This pulley takes the belt drive for a robot's wrist bend and slows it 1.4 to 1 from a 20-tooth motor pulley. Datum: the face of the shim that it rests on.
- Belt: HTD 5M, 9 mm wide, running from 4.5 to 13.5 mm.
- Shaft: 14 mm, ends at 13.5 mm, with a 5 x 5 x 10 mm key centred at 6 mm.
- An end screw with an 18 mm washer presses on the outer face.
- The shaft's bearing housing has a 28 mm bore that surrounds the shim and ends at 1.5 mm; the housing is 40 mm across there.
- The belt is slipped on from outside, after the pulley. The motor pulley has rims on both sides.
- Torque 1.8 N m rated, about 3,400 rpm.

A ratio of 1.4 makes it 28 teeth, 43.4 mm over the tips. I turn the blank from 6061-T6, mill the grooves and broach the keyway. At 1.8 N m the key presses with 1.8 / 0.007 = 257 N, which aluminium bears easily, and a light pulley helps the motor to accelerate.

The inner end is the awkward one. A hub 26 across and 2.5 long reaches into the 28 mm bore to meet the shim. The rim behind it then starts 1 mm clear of the housing. Over the keyway's corners the hub keeps 3.4 mm of metal.

That rim is 48 across and 1.5 thick. The outer side stays open for the belt; the motor pulley guides it the other way. The teeth are 10 wide for a 9 mm belt. The total length of 14 stands 0.5 past the shaft, so the end screw clamps. Tumbling rounds the edges.

CAD program (CadQuery, mm):

```python
"""Large pulley."""

import math
import cadquery as cq

BELT_PITCH = 5
BELT_GROOVE_DEPTH, BELT_GROOVE_ROOT, BELT_GROOVE_FLARE, BELT_GROOVE_TIP = 2.2, 1.6, 7, 0.5  # HTD 5M: depth, root radius, degrees a flank, tip radius
LARGE_PULLEY = 28
PULLEY_HUB = 26
PULLEY_TEETH_FROM = 4
PULLEY_LENGTH = 14
PULLEY_FLANGE = 1.5
PULLEY_EDGE = 0.3
SHAFT = 14
KEY_WIDTH, KEY_SUNK = 5, 3


def pulley_radius(teeth):
    return round(teeth * BELT_PITCH / (2 * math.pi) - 0.57, 2)  # the cords lie 0.57 above the tips


def toothed_rim(teeth):
    """HTD 5M teeth: round roots, flared flanks and rounded tips. A groove lies on +x."""
    rim = pulley_radius(teeth)
    height = PULLEY_LENGTH - PULLEY_TEETH_FROM
    flare = math.radians(BELT_GROOVE_FLARE)
    root_x = rim - BELT_GROOVE_DEPTH + BELT_GROOVE_ROOT - BELT_GROOVE_ROOT * math.sin(flare)
    root_y = BELT_GROOVE_ROOT * math.cos(flare)
    mouth_x = root_x + BELT_GROOVE_DEPTH * math.cos(flare)
    mouth_y = root_y + BELT_GROOVE_DEPTH * math.sin(flare)

    plane = cq.Workplane("XY", origin=(0, 0, PULLEY_TEETH_FROM))
    groove = (
        plane.moveTo(mouth_x, mouth_y)
        .lineTo(root_x, root_y)
        .threePointArc((rim - BELT_GROOVE_DEPTH, 0), (root_x, -root_y))
        .lineTo(mouth_x, -mouth_y)
        .close()
        .extrude(height)
    )
    toothed = plane.circle(rim).extrude(height)
    for k in range(teeth):
        toothed = toothed.cut(groove.rotate((0, 0, 0), (0, 0, 1), 360 * k / teeth))
    toothed = (
        toothed.edges("|Z")
        .filter(lambda e: math.hypot(e.Center().x, e.Center().y) > rim - 0.01)
        .fillet(BELT_GROOVE_TIP)
    )

    # the chamfer around the free end of the teeth
    envelope = (
        cq.Workplane("XZ")
        .polyline([
            (0, PULLEY_TEETH_FROM),
            (rim + 1, PULLEY_TEETH_FROM),
            (rim + 1, PULLEY_LENGTH - PULLEY_EDGE - 1),
            (rim - PULLEY_EDGE, PULLEY_LENGTH),
            (0, PULLEY_LENGTH),
        ])
        .close()
        .revolve(360, (0, 0), (0, 1))
    )
    return toothed.intersect(envelope)


teeth = LARGE_PULLEY
flange_from = PULLEY_TEETH_FROM - PULLEY_FLANGE

hub = cq.Workplane("XY").circle(PULLEY_HUB / 2).extrude(flange_from).faces("<Z").edges().chamfer(PULLEY_EDGE)
flange = (
    cq.Workplane("XY", origin=(0, 0, flange_from))
    .circle(round(2 * pulley_radius(teeth) + 5) / 2)
    .extrude(PULLEY_FLANGE)
    .faces("<Z or >Z")
    .edges()
    .chamfer(PULLEY_EDGE)
)

bore = (
    cq.Workplane("XZ")
    .polyline([
        (0, 0),
        (SHAFT / 2 + PULLEY_EDGE, 0),
        (SHAFT / 2, PULLEY_EDGE),
        (SHAFT / 2, PULLEY_LENGTH - PULLEY_EDGE),
        (SHAFT / 2 + PULLEY_EDGE, PULLEY_LENGTH),
        (0, PULLEY_LENGTH),
    ])
    .close()
    .revolve(360, (0, 0), (0, 1))
)

# DIN 6885 A keyway on the +x side
key_roof = SHAFT / 2 - KEY_SUNK + KEY_WIDTH + 0.3
keyway = cq.Workplane("XY").box(key_roof, KEY_WIDTH, PULLEY_LENGTH, centered=(False, True, False))

result = hub.union(flange).union(toothed_rim(teeth)).cut(bore).cut(keyway)
```
